The palm cover of a prosthetic hand snaps onto the nylon shell, and at one corner its hook needs a catch that can be fitted last, because a finger's pull rod has to pass through that place first. Measured inward from a line 0.1 mm clear of the hook's arm, and upward from the catch's level, the shell offers a flat pad from 2.5 to 9 mm, with a peg 1.3 mm thick and 0.6 mm high at (6, 5.6) and a pilot hole for a 2.2 mm tapping screw at (7, 1.3). The hook is 5 mm wide, from 5.3 to 0.3 mm below the level; its barb reaches 0.7 mm past the line and grips 0.1 mm behind the pad's plane, with up to 20 N when the cover is pulled off, in sweat, on 150 hands a year.

Since it goes in last, the catch is a separate flat strip under one screw. I cut it by laser from 1 mm stainless 304, which stands sweat and needs no bending.

It measures 10 by 13.1 mm. The outer edge lies on the line beside the hook's arm, so the strip stands 2.5 mm out from the pad and the barb grips 0.7 mm of it. The lower edge is level with the hook's lower side, so the full 5 mm of the barb bears.

The barb pulls the strip away from the pad, so only the screw holds it, 6.65 mm further in than the middle of the barb's grip and 4.1 mm higher, which makes a lever of 7.8 mm. At 20 N the free edge still bends little: 20 x 7.8 mm, even if only 5 mm of the width and the thickness of 1 mm carried it, gives 187 MPa, and 304 yields at 205 or more. The strip pries on the pad's inner edge, 2 mm behind the screw, and so draws the screw with 20 x 8.65 / 2 = 87 N. Over 3 mm of full thread that is 4 MPa of shear in the nylon, which bears it.

One screw alone would let the strip turn. A second hole, 1.5 mm wide, therefore drops over the peg, 4.4 mm from the screw. The screw's hole is 2.4 mm, and 2.5 mm of steel is left between the two.

CAD program (build123d, mm):

```python
"""Catch strip. x = 0 is the line beside the hook's arm, and inward is -x; y counts upward from the catch's level; the face at z = 0 lies on the pad."""

import math
from build123d import *

THIN = 1
STRIP_LENGTH = 10
STRIP_LOW = -5.3
STRIP_HIGH = 7.8
STRIP_SCREW = (-7, 1.3)
STRIP_PEG = (-6, 5.6)


def belt(*rounds):
    """The face inside a belt laid anticlockwise round circles (u, v, r). Without r it is a corner; a negative r is a hollow."""
    rounds = [(*c, 0)[:3] for c in rounds]
    pairs = list(zip(rounds, rounds[1:] + rounds[:1]))
    ways = [math.atan2(b[1] - a[1], b[0] - a[0]) - math.acos((a[2] - b[2]) / math.dist(a[:2], b[:2])) for a, b in pairs]
    on = lambda c, way: (c[0] + c[2] * math.cos(way), c[1] + c[2] * math.sin(way))
    edges = []
    for k, (a, b) in enumerate(pairs):
        if a[2]:
            sweep = (ways[k] - ways[k - 1]) % math.copysign(math.tau, a[2])
            edges.append(Edge.make_three_point_arc(on(a, ways[k - 1]), on(a, ways[k] - sweep / 2), on(a, ways[k])))
        edges.append(Edge.make_line(on(a, ways[k]), on(b, ways[k])))
    return Face(Wire(edges))


def disc(u, v, d):
    return Face(Wire.make_circle(d / 2, Plane((u, v, 0))))


def block(u0, u1, v0, v1):
    return belt((u0, v0), (u1, v0), (u1, v1), (u0, v1))


def drills(bores):
    holes = [Solid.make_cylinder(b.d / 2, b.depth, Plane(b.at, z_dir=b.along)) for b in bores]
    return holes + [Solid.make_cone(b.d / 2 + b.lead, b.d / 2 - 0.2, b.lead + 0.2, Plane(b.at, z_dir=b.along)) for b in bores if b.lead]


outline = block(-STRIP_LENGTH, 0, STRIP_LOW, STRIP_HIGH)
thick = THIN
bores = ()
cutouts = [disc(*STRIP_SCREW, 2.4), disc(*STRIP_PEG, 1.5)]

with BuildPart() as piece:
    extrude(outline, thick)
    for cutout in cutouts:
        extrude(cutout, thick, mode=Mode.SUBTRACT)
    if bores:
        add(drills(bores), mode=Mode.SUBTRACT)

result = piece.part
```
